The cover closes the back of a robot joint, holds down the driver board and takes away its heat. The housing's rear edge is the datum: 53 mm outside, 48.5 mm bore. The board's rear face lies 2.3 mm inside it. Two M2 threads, 3.6 mm long, stand behind the 1 mm board, 12.6 mm from centre at 60 and 240 degrees. The motor's bridge chip, 7 x 5 x 1 mm, sits 9.5 mm off centre, at 315 degrees, and carries a soft thermal pad 1.5 mm thick. Leads come in at notches in the housing's edge at 14, 135, 253 and 315 degrees, which are 8, 10, 7 and 10 mm wide; a fifth notch, 8 mm wide at 194 degrees, takes no lead. At 14, 253 and 315 degrees the leads plug into sockets that stand 4.25 mm high on the board's rear face; these are 6, 6 and 9.4 mm wide and begin 18.9, 18.9 and 17.6 mm from centre. At 135 degrees the power leads come over the edge from behind and run straight into holes in the board, 21 mm from centre. At the elbow, a lead clamp is screwed to the middle of the cover by two M2 screws 16 mm apart. Rooms are dry, and 500 covers are needed a year.

Heat decides the material: the cover is the chip's heat sink, so it is milled from 6061 and not printed.

The disc is 53 mm across and 2 mm thick. Its inner face lies 2.3 mm from the board, while chip and pad stand 2.5 mm high, so closing the cover squeezes the pad by 0.2 mm.

Two 6 mm bosses reach in to the board and press it onto its posts. The same two M2 x 6 screws hold board and cover. Their heads sink in counterbores 2.5 mm deep, which leaves 4.2 mm of screw for the board and 3.2 mm of thread.

Notches in the edge let leads and plugs in, and clear the board's sockets, which rise 1.95 mm into the disc. Between them, five short ribs 0.8 mm high centre the cover in the bore with 0.05 mm to spare. Slots 1 mm wide vent an area away from the chip. Four M2 threads on a 16 mm circle let the clamp sit either way.

CAD program (CadQuery, mm):

```python
"""Rear cover. The housing's rear edge lies at z = -33; z points into the joint, and angles run counter-clockwise as seen from inside it."""

import math
import cadquery as cq

CLEAR = {1.6: 1.8, 2: 2.2, 2.5: 2.7, 3: 3.4}
MODULE_R = 26.5
MODULE_BACK = -35
WALL_R = 24.25
DRIVER_Z = -29.7
DRIVER_T = 1
COVER_Z, COVER_SCREW_R, COVER_SCREW_ANGLE, COVER_BOSS_R, COVER_PILOT = -33, 12.6, 60, 3, 0.8
GROOVE_ANGLE = 315
POWER_ANGLE, BUS_ANGLES = 135, (14, 253)
NOTCHES = [(POWER_ANGLE, 10, 18.3), (GROOVE_ANGLE, 10, 17), (BUS_ANGLES[0], 8, 18.5), (194, 8, 23), (BUS_ANGLES[1], 7, 18.5)]  # angle, width, inner radius
VENT_ANGLE, VENT_W, VENT_PITCH, VENT_START = 14, 1, 1.9, -2.1
VENTS = {0: (14, 23.5), 1: (14, 24), 2: (16.5, 23.5), 3: (15.5, 22), 4: (15.5, 22.5), 5: (13, 22.5), 6: (17.5, 21.5), 7: (18.5, 21), 8: (18, 19.5), 9: (7.5, 9.5), 10: (7.5, 10), 11: (8, 14.5), 12: (8, 12.5)}  # column: from, to
CLAMP_PITCH = 16


def polar(r, angle):
    return r * math.cos(math.radians(angle)), r * math.sin(math.radians(angle))


COVER_SCREWS = [polar(COVER_SCREW_R, a) for a in (COVER_SCREW_ANGLE, COVER_SCREW_ANGLE + 180)]
DRIVER_BACK_Z = DRIVER_Z - DRIVER_T
COVER_T = COVER_Z - MODULE_BACK


def notch(angle, width, inner):
    return (
        cq.Workplane(origin=(inner, 0, MODULE_BACK))
        .box(12, width, COVER_T, centered=(False, True, False))
        .edges("|Z")
        .fillet(1.05)  # corner radius
        .rotate((0, 0, 0), (0, 0, 1), angle)
    )


def pilot(start, span, width=1.2):
    """A round-ended arc that sits in the housing's bore."""
    inner = WALL_R - 0.65 - width / 2
    outer = inner + width
    end = start + span
    return (
        cq.Workplane(origin=(0, 0, COVER_Z))
        .moveTo(*polar(inner, start))
        .threePointArc(polar(inner, start + span / 2), polar(inner, end))
        .tangentArcPoint(polar(outer, end), relative=False)
        .threePointArc(polar(outer, start + span / 2), polar(outer, start))
        .tangentArcPoint(polar(inner, start), relative=False)
        .close()
        .extrude(COVER_PILOT)
    )


def vent_slots():
    """The rear cover's vent slots."""
    slots = cq.Workplane(origin=(0, 0, MODULE_BACK))
    for k, (a, b) in VENTS.items():
        slots = slots.moveTo(VENT_START + VENT_PITCH * k, (a + b) / 2).slot2D(b - a + VENT_W, VENT_W, 90)
    return slots.extrude(COVER_T).rotate((0, 0, 0), (0, 0, 1), VENT_ANGLE)


# A notched disc whose two bosses press the driver board onto its posts
cover = (
    cq.Workplane(origin=(0, 0, MODULE_BACK))
    .circle(MODULE_R)
    .extrude(COVER_T)
    .pushPoints(COVER_SCREWS)
    .circle(COVER_BOSS_R)
    .extrude(DRIVER_BACK_Z - MODULE_BACK)
)
for angle, width, inner in NOTCHES:
    cover = cover.cut(notch(angle, width, inner))

# Screw holes, counterbored from the back
cover = (
    cover.pushPoints(COVER_SCREWS)
    .circle(CLEAR[2] / 2)
    .cutThruAll()
    .pushPoints(COVER_SCREWS)
    .circle(4.2 / 2)
    .cutBlind(2.5)
)

for start, span in ((27, 11), (150, 32), (207, 35), (264, 36), (330, 32)):
    cover = cover.union(pilot(start, span))

cover = cover.cut(vent_slots())

# M2 clamp holes
result = cover.polarArray(CLAMP_PITCH / 2, 0, 360, 4).circle(2 / 2).cutThruAll()
```
